Charging socket, switches and service ports of a street sweeper sit in a recess in its painted rear panel. This part covers them.

From the centre of the opening, in mm:

- Opening: 184 wide, 114 high, corner radius 6, in a flat upright panel.
- Two concealed hinges, each with one M4 thread, at 62 either side and 46 up, in a face that stands 0.5 in front of the panel. Their axis is 80 up and 9 behind the panel's face; the part swings upward by 100° and must stay where it is left. Each hinge holds 0.4 N m.
- A quarter-turn lock with a 22 mm threaded barrel, 42 below centre. With its fittings it weighs 0.12 kg.
- Rain and hose water run down the panel.
- It should look like part of the bodywork, painted to match.

Opened by hand a few times a day. 100 a year.

What matters most is weight, because friction in the hinges alone holds the hatch open. A plate of 3 mm ABS, 200 × 130 mm, weighs about 0.08 kg. Held level, it pulls with 0.08 × 9.81 × 0.08 m = 0.06 N m, and the lock with 0.12 × 9.81 × 0.122 m = 0.14. Together that is 0.2 N m against the hinges' 0.8.

The plate laps the opening by 8 mm on every side, but it stands 0.5 mm off the panel, and behind a bare top edge water running down the panel would get in and drip onto the sockets. So its back has a groove 5 mm wide and 1.5 mm deep along the middle of the lap, across the top and 30 mm down each side. A strip of soft closed-cell foam 5 × 3 mm, cut from sheet in one piece so that it turns the corners unbroken, is glued in after painting, and the shut hatch squeezes it to 2 mm. Corners of 8 mm radius follow those of the opening.

Apart from the groove it is flat, with three holes: 22.5 mm for the lock and two of 4.5 mm for the hinge screws. A router cuts it from sheet in one go, back upward, so 100 a year need no tool; a laser would melt the edges of ABS and give off hydrogen cyanide. ABS takes the same paint as the bodywork.

The part in build123d (millimetres):

```python
"""Hatch. The origin lies in its back, 0.5 in front of the panel; y points up, and z out of the panel."""

from build123d import *

HATCH = (200, 130)
HATCH_SCREWS = [(-62, 46), (62, 46)]
CLEAR = {3: 3.4, 4: 4.5, 5: 5.5, 6: 6.6, 8: 9, 10: 11, 12: 13.5}


def plane(axis, at):
    """The sketch plane across an axis. Points on it are (y, z) across X, (x, z) across Y and (x, y) across Z."""
    return {"X": Plane.YZ.offset(at), "Y": Plane.XZ.offset(-at), "Z": Plane.XY.offset(at)}[axis]


def outline(corners):
    """A sketch through corners (u, v) or (u, v, radius); a list among them is a spline."""
    runs = [c if isinstance(c, list) else [c[:2]] for c in corners]
    with BuildSketch(mode=Mode.PRIVATE) as sketch:
        with BuildLine():
            for run, following in zip(runs, runs[1:] + runs[:1]):
                if len(run) > 1:
                    Spline(*run)
                Line(run[-1], following[0])
        make_face()
        for u, v, radius in (c for c in corners if isinstance(c, tuple) and len(c) == 3):
            fillet(sketch.vertices().sort_by_distance((u, v, 0))[0], radius)
    return sketch.sketch


def rect(u0, u1, v0, v1, radius=0):
    return [(u, v, radius) if radius else (u, v) for u, v in ((u0, v0), (u1, v0), (u1, v1), (u0, v1))]


def circles(centres, diameter):
    with BuildSketch(mode=Mode.PRIVATE) as sketch:
        with Locations(*centres):
            Circle(diameter / 2)
    return sketch.sketch


def pad(axis, start, end, shape, mode=Mode.ADD):
    """Extrudes a sketch, or an outline's corners, along an axis."""
    sketch = outline(shape) if isinstance(shape, list) else shape
    return extrude(plane(axis, min(start, end)) * sketch, abs(end - start), dir={"X": Axis.X, "Y": Axis.Y, "Z": Axis.Z}[axis].direction, mode=mode)


def pocket(axis, start, end, shape):
    pad(axis, start, end, shape, Mode.SUBTRACT)


def holes(axis, start, end, diameter, centres=((0, 0),)):
    pocket(axis, start, end, circles(centres, diameter))


def centred(width, height, radius=0, at=(0, 0)):
    return rect(at[0] - width / 2, at[0] + width / 2, at[1] - height / 2, at[1] + height / 2, radius)


HATCH_Z = (0.5, 3.5)
LOCK_AT = (0, -42)
GROOVE_DEPTH = 1.5  # for foam 3 thick, which the shut hatch squeezes to 2
GROOVE = [(98.5, 35, 2), (98.5, 63.5, 6.5), (-98.5, 63.5, 6.5), (-98.5, 35, 2), (-93.5, 35, 2), (-93.5, 58.5, 1.5), (93.5, 58.5, 1.5), (93.5, 35, 2)]  # along the middle of the lap

with BuildPart() as hatch:
    pad("Z", 0, HATCH_Z[1] - HATCH_Z[0], centred(*HATCH, 8))
    holes("Z", 0, HATCH_Z[1], 22.5, [LOCK_AT])
    holes("Z", 0, HATCH_Z[1], CLEAR[4], HATCH_SCREWS)
    pocket("Z", 0, GROOVE_DEPTH, GROOVE)

result = hatch.part
```
